This is the housing of a guided air cylinder, 2,000 a year. Datum: front face; stroke axis 27 mm above the underside. Length is 69 mm, set by the stack inside.

- On the axis: a 40 mm piston, its seal sweeping 18.1 to 49.3 mm back. At each end a cover with a 41.7 mm flange sits 4.5 mm deep on a 30° cone, held by a DIN 472 ring. The covers reach 15 and 59 mm.
- 43 mm either side: a 16 mm guide rod in two 24 × 30 mm ball bushings, with a 28 × 4 mm wiper and ring in front. The rods run out behind.
- Fixing: 50 × 24 mm, first pair 22 mm back, M6 from above or M8 from below; two 4 mm dowels underneath, 34 mm back and 50 mm apart; rear, M8 on 106 × 40 mm.
- Air: R 1/8, top or one long side.
- Two sliding 4 mm round sensors.

Room: 135 × 60 mm. Proof pressure 1.5 MPa; 4.5 kN on a cover.

One section serves the whole length, so I extrude it in 6063-T6, 121 × 54 mm. The die gives the sensor grooves, T-slots for M6 bolts and three core holes. Sawing, drilling, boring, honing and hard anodising follow. The bore is honed to 40.05 mm, because the coat closes it.

The mounting holes pass 1.6 mm from the bore. Each guide seat ends 67.5 mm deep, where the 21 mm core hole leaves a shoulder for the bushing and lets the rod out.

The front air way opens into a 42 mm groove, 11.5 to 16.5 mm back, ahead of the seal's sweep. A straight way at the rear would cut into an M8 thread. There the air runs forward along one gallery, across, and back along another into a pocket 53.5 to 58.5 mm back, behind the sweep. Each gallery's mouth has a stepped seat for a pressed steel ball.

CAD program (CadQuery, mm):

```python
"""Body."""

from math import radians, tan
import cadquery as cq

BODY_L, BODY_W, BODY_H = 69, 121, 54
AXIS_Z = BODY_H / 2
BORE = 40
GUIDE_Y = 43
EDGE = 0.3  # broken edges and small lead-ins
LEAD_ANGLE = 30  # lead-ins that a seal passes
DRILL_POINT = 140
M8 = (8, 1.25, 6.8)
SHELF = 2.5  # the switch shelves lie this far below the top and above the underside
LAND_Y, VEE_Y, VEE_Z = 47.5, 40, 44.5  # label land and the V trough beside it
RIB_Y = (29.5, 28)
RAIL_Y = (2.5, 4)
TROUGH_Y, TROUGH_Z = (-20.5, -31.5, -34), 49
UNDER_SHELF_Y = 20
NOTCH_Z, NOTCH_DEPTH = 15, 2.5
SWITCH_Y, SWITCH_SINK = 16, 5  # groove centres: off the middle, below the face
SWITCH_GROOVE_D, SWITCH_MOUTH = 4.2, 3
T_SLOT_Y, T_NECK, T_WIDTH, T_LIP, T_DEPTH = 36, 6.5, 10.5, 4, 9.5  # takes an M6 hexagon head
SECTION_R, LIP_R = 0.5, 0.4
CORE_BORE, CORE_GUIDE = 38.8, 21  # the three holes as extruded
RING_EDGE = 2  # from an end face to its ring groove, narrower than DIN 472's margin for full load
SEAT_D = 42
SEAT_DEPTH = 4.5  # from here one cone runs down to the bore: it leads the seals in and stops the cover
HONED_D = BORE + 0.05  # the hard coat closes it to the middle of H9
BORE_LEAD = (SEAT_D - HONED_D) / 2
COVER_RING = dict(groove_d=44.5, groove_w=1.85, t=1.75, back=4.1, lug=5.9, hole=2.5)  # DIN 472, 42 mm
GUIDE_RING = dict(groove_d=29.4, groove_w=1.3, t=1.2, back=2.9, lug=4.8, hole=2)  # DIN 472, 28 mm
WIPER_D, WIPER_L = 28, 4
BUSHING_D, BUSHING_L = 24, 30  # KH1630, C 890 N, C0 620 N; two in line on each rod take the overhang as a couple
STACK_PLAY = 0.1
MOUTH_DEPTH = RING_EDGE + GUIDE_RING["groove_w"] + WIPER_L + STACK_PLAY
GUIDE_DEPTH = MOUTH_DEPTH + 2 * BUSHING_L + STACK_PLAY
MOUNT_X, MOUNT_PITCH, MOUNT_Y = 22, 24, 25
MOUNT_CBORE_D, MOUNT_CBORE_DEPTH = 11, 7.5  # takes an ISO 4762 M6 head
MOUNT_THREAD = 16  # M8 from the underside
REAR_PATTERN, REAR_THREAD, REAR_DEPTH = (106, 40), 16, 19  # four M8 in the rear face
DOWEL_D, DOWEL_DRILL, DOWEL_DEPTH, DOWEL_DRILL_DEPTH = 4, 3.8, 6, 7  # H7, for ISO 2338 pins
MOUNT_HOLES = [(x, y) for x in (MOUNT_X, MOUNT_X + MOUNT_PITCH) for y in (-MOUNT_Y, MOUNT_Y)]
BODY_DOWELS = [(MOUNT_X + MOUNT_PITCH / 2, y) for y in (-MOUNT_Y, MOUNT_Y)]
REAR_HOLES = [(i * REAR_PATTERN[0] / 2, j * REAR_PATTERN[1] / 2) for i in (-1, 1) for j in (-1, 1)]
PORT = (9.73, 0.907, 8.6)
PORT_THREAD, PORT_DEPTH = 10.5, 12  # leaves more than ISO 7-1's 7.4 of full thread above the tap's lead
PORT_EDGE = 0.5
TOP_PORT_X, TOP_PORT_Y = (14, 59), -41.5
SIDE_PORT_X, SIDE_PORT_Z = (14.5, 39.5), 45
AIRWAY_Z = 43.5  # between the bushing seat and the switch groove
CROSS_D, CROSS_X, CROSS_DEPTH = 4, (TOP_PORT_X[0], 38), (51, 42.5)
GALLERY_D, GALLERY_Y, GALLERY_DEPTH = 3.2, (TOP_PORT_Y, -18.5), BODY_L - CROSS_X[1] + 0.5
BALL_SEAT_D = 3.45
BALL_SEAT_DEPTH = (3.5, 6.5)
RELIEF_W = 5  # a groove with ramps, as wide across as the seats, keeps the piston seal off the front cross hole's edge
RELIEF_X = CROSS_X[0] - RELIEF_W / 2
POCKET_D, POCKET_AT = 20, (53.5, -13.5, 35)  # a crescent, as wide as the relief, that the piston seal never reaches


def lead_length(radial):
    """Length of a seal lead-in that drops by radial."""
    return radial / tan(radians(LEAD_ANGLE))


def recess(part, plane, points, d, depth, edge=EDGE):
    """A flat-bottomed hole with a chamfered mouth at each point of the plane."""
    holes = part.copyWorkplane(cq.Workplane(plane)).pushPoints(points)
    return holes.cskHole(d, d + 2 * edge, 90, depth)


def tapped_hole(part, plane, points, thread, thread_depth, drill_depth, edge=EDGE):
    """A countersunk tapped hole at each point of the plane."""
    major, _, drill = thread
    return recess(part, plane, points, major, thread_depth, edge).pushPoints(points).hole(drill, drill_depth)


def reamed_hole(part, plane, points, d, depth, drill, drill_depth):
    """A countersunk reamed hole at each point of the plane."""
    return recess(part, plane, points, d, depth).pushPoints(points).hole(drill, drill_depth)


def air_way(part, plane, point, d, depth):
    """A drilled hole that ends in the drill's point, at a point of the plane."""
    tip = d / 2 / tan(radians(DRILL_POINT / 2))
    drill = (
        cq.Workplane("XZ")
        .polyline([(0, 0), (d / 2, 0), (d / 2, -depth), (0, -depth - tip)])
        .close()
        .revolve(360, (0, 0), (0, 1))
        .val()
    )
    return part.cut(cq.Workplane(plane).pushPoints([point]).eachpoint(lambda loc: drill.moved(loc), True))


def extrusion():
    """The extrusion, drawn in (y, z), with its three core holes."""
    side, shelf = BODY_W / 2, BODY_H - SHELF
    top = [
        (side, BODY_H), (LAND_Y, BODY_H), (VEE_Y, VEE_Z), (RIB_Y[0], BODY_H), (RIB_Y[1], BODY_H), (RIB_Y[1] - SHELF, shelf),
        (RAIL_Y[1], shelf), (RAIL_Y[1], BODY_H), (RAIL_Y[0], BODY_H), (RAIL_Y[0], shelf),
        (-RAIL_Y[0], shelf), (-RAIL_Y[0], BODY_H), (-RAIL_Y[1], BODY_H), (-RAIL_Y[1], shelf),
        (TROUGH_Y[0], shelf), (TROUGH_Y[0] - (shelf - TROUGH_Z), TROUGH_Z), (TROUGH_Y[1], TROUGH_Z), (TROUGH_Y[2], BODY_H), (-side, BODY_H),
    ]
    under = [
        (UNDER_SHELF_Y, SHELF), (UNDER_SHELF_Y, 0),
        (T_SLOT_Y - T_NECK / 2, 0), (T_SLOT_Y - T_NECK / 2, T_LIP), (T_SLOT_Y - T_WIDTH / 2, T_LIP), (T_SLOT_Y - T_WIDTH / 2, T_DEPTH),
        (T_SLOT_Y + T_WIDTH / 2, T_DEPTH), (T_SLOT_Y + T_WIDTH / 2, T_LIP), (T_SLOT_Y + T_NECK / 2, T_LIP), (T_SLOT_Y + T_NECK / 2, 0), (side, 0),
    ]
    outline = [*top, *[(-y, z) for y, z in reversed(under)], *under]
    bar = cq.Workplane("YZ").polyline(outline).close().extrude(BODY_L).edges("|X").fillet(SECTION_R)
    # Side notches: each side follows its guide bore inward, then runs out at 45 degrees.
    for way in (1, -1):
        root = (way * (side - NOTCH_DEPTH), NOTCH_Z + NOTCH_DEPTH)
        notch = (
            cq.Workplane("YZ")
            .moveTo(way * (side + 1), AXIS_Z + 1)
            .lineTo(way * side, AXIS_Z + 1)
            .lineTo(way * side, AXIS_Z)
            .tangentArcPoint(root, relative=False)
            .lineTo(way * (side + 1), NOTCH_Z - 1)
            .close()
            .extrude(BODY_L)
        )
        bar = bar.cut(notch)
    # Grooves for 4 mm round switches, two on top and two underneath.
    middle = (0, 0, AXIS_Z)
    grooves = (
        cq.Workplane("YZ", origin=middle)
        .rarray(2 * SWITCH_Y, BODY_H - 2 * SWITCH_SINK, 2, 2)
        .circle(SWITCH_GROOVE_D / 2)
        .extrude(BODY_L)
    )
    mouths = (
        cq.Workplane("YZ", origin=middle)
        .rarray(2 * SWITCH_Y, BODY_H - SWITCH_SINK, 2, 2)
        .rect(SWITCH_MOUTH, SWITCH_SINK)
        .extrude(BODY_L)
    )
    bar = bar.cut(grooves).cut(mouths)
    bar = (
        bar.edges("|X")
        .filter(lambda e: abs(abs(abs(e.Center().y) - SWITCH_Y) - SWITCH_MOUTH / 2) < 1e-4)
        .fillet(LIP_R)
    )
    bar = (
        bar.edges("|X")
        .filter(lambda e: abs(e.Center().y) > side - 2 * NOTCH_DEPTH and NOTCH_Z - 1 < e.Center().z < AXIS_Z - 1)
        .fillet(SECTION_R)
    )
    cores = (
        cq.Workplane("YZ", origin=middle)
        .circle(CORE_BORE / 2)
        .pushPoints([(-GUIDE_Y, 0), (GUIDE_Y, 0)])
        .circle(CORE_GUIDE / 2)
        .extrude(BODY_L)
    )
    return bar.cut(cores)


rear = cq.Plane((BODY_L, 0, AXIS_Z), (0, 1, 0), (1, 0, 0))
top = cq.Plane((0, 0, BODY_H), (1, 0, 0), (0, 0, 1))
under = cq.Plane((0, 0, 0), (1, 0, 0), (0, 0, -1))
side = cq.Plane((0, -BODY_W / 2, 0), (1, 0, 0), (0, -1, 0))

body = extrusion()

# Piston bore, with a cover seat, a seal lead-in and a ring groove at each end, and the relief at the front cross hole.
lead = lead_length(BORE_LEAD)
seat = [
    (0, SEAT_D / 2 + EDGE),
    (EDGE, SEAT_D / 2),
    (RING_EDGE, SEAT_D / 2),
    (RING_EDGE, COVER_RING["groove_d"] / 2),
    (RING_EDGE + COVER_RING["groove_w"], COVER_RING["groove_d"] / 2),
    (RING_EDGE + COVER_RING["groove_w"], SEAT_D / 2),
    (SEAT_DEPTH, SEAT_D / 2),
    (SEAT_DEPTH + lead, HONED_D / 2),
]
relief = [
    (RELIEF_X - lead, HONED_D / 2),
    (RELIEF_X, SEAT_D / 2),
    (RELIEF_X + RELIEF_W, SEAT_D / 2),
    (RELIEF_X + RELIEF_W + lead, HONED_D / 2),
]
bore = (
    cq.Workplane("XZ", origin=(0, 0, AXIS_Z))
    .polyline([(0, 0), *seat, *relief, *[(BODY_L - x, r) for x, r in reversed(seat)], (BODY_L, 0)])
    .close()
    .revolve(360, (0, 0), (1, 0))
)
body = body.cut(bore)

# Guide bores: wiper mouth, ring groove, bushing seat. The rods pass out through the core holes.
guide = [
    (0, 0),
    (0, WIPER_D / 2 + EDGE),
    (EDGE, WIPER_D / 2),
    (RING_EDGE, WIPER_D / 2),
    (RING_EDGE, GUIDE_RING["groove_d"] / 2),
    (RING_EDGE + GUIDE_RING["groove_w"], GUIDE_RING["groove_d"] / 2),
    (RING_EDGE + GUIDE_RING["groove_w"], WIPER_D / 2),
    (MOUTH_DEPTH, WIPER_D / 2),
    (MOUTH_DEPTH, BUSHING_D / 2 + EDGE),
    (MOUTH_DEPTH + lead_length(EDGE), BUSHING_D / 2),
    (GUIDE_DEPTH, BUSHING_D / 2),
    (GUIDE_DEPTH, 0),
]
for y in (-GUIDE_Y, GUIDE_Y):
    body = body.cut(
        cq.Workplane("XZ", origin=(0, y, AXIS_Z)).polyline(guide).close().revolve(360, (0, 0), (1, 0))
    )

# Mounting holes.
body = (
    body.copyWorkplane(cq.Workplane(top))
    .pushPoints(MOUNT_HOLES)
    .cboreHole(M8[2], MOUNT_CBORE_D, MOUNT_CBORE_DEPTH, BODY_H)
)
body = tapped_hole(body, under, MOUNT_HOLES, M8, MOUNT_THREAD, MOUNT_THREAD)
body = reamed_hole(body, under, BODY_DOWELS, DOWEL_D, DOWEL_DEPTH, DOWEL_DRILL, DOWEL_DRILL_DEPTH)
body = tapped_hole(body, rear, REAR_HOLES, M8, REAR_THREAD, REAR_DEPTH)

# Ports, and the ways that join them to each other and to the bore.
body = tapped_hole(body, top, [(x, TOP_PORT_Y) for x in TOP_PORT_X], PORT, PORT_THREAD, PORT_DEPTH, PORT_EDGE)
body = tapped_hole(body, side, [(x, SIDE_PORT_Z) for x in SIDE_PORT_X], PORT, PORT_THREAD, PORT_DEPTH, PORT_EDGE)
for x, depth in zip(CROSS_X, CROSS_DEPTH):
    body = air_way(body, side, (x, AIRWAY_Z), CROSS_D, depth)
for y, depth in zip(GALLERY_Y, BALL_SEAT_DEPTH):
    at = (y, AIRWAY_Z - AXIS_Z)
    body = recess(body, rear, [at], BALL_SEAT_D, depth)
    body = air_way(body, rear, at, GALLERY_D, GALLERY_DEPTH)
body = body.cut(cq.Workplane("YZ", origin=POCKET_AT).circle(POCKET_D / 2).extrude(RELIEF_W))

result = body
```
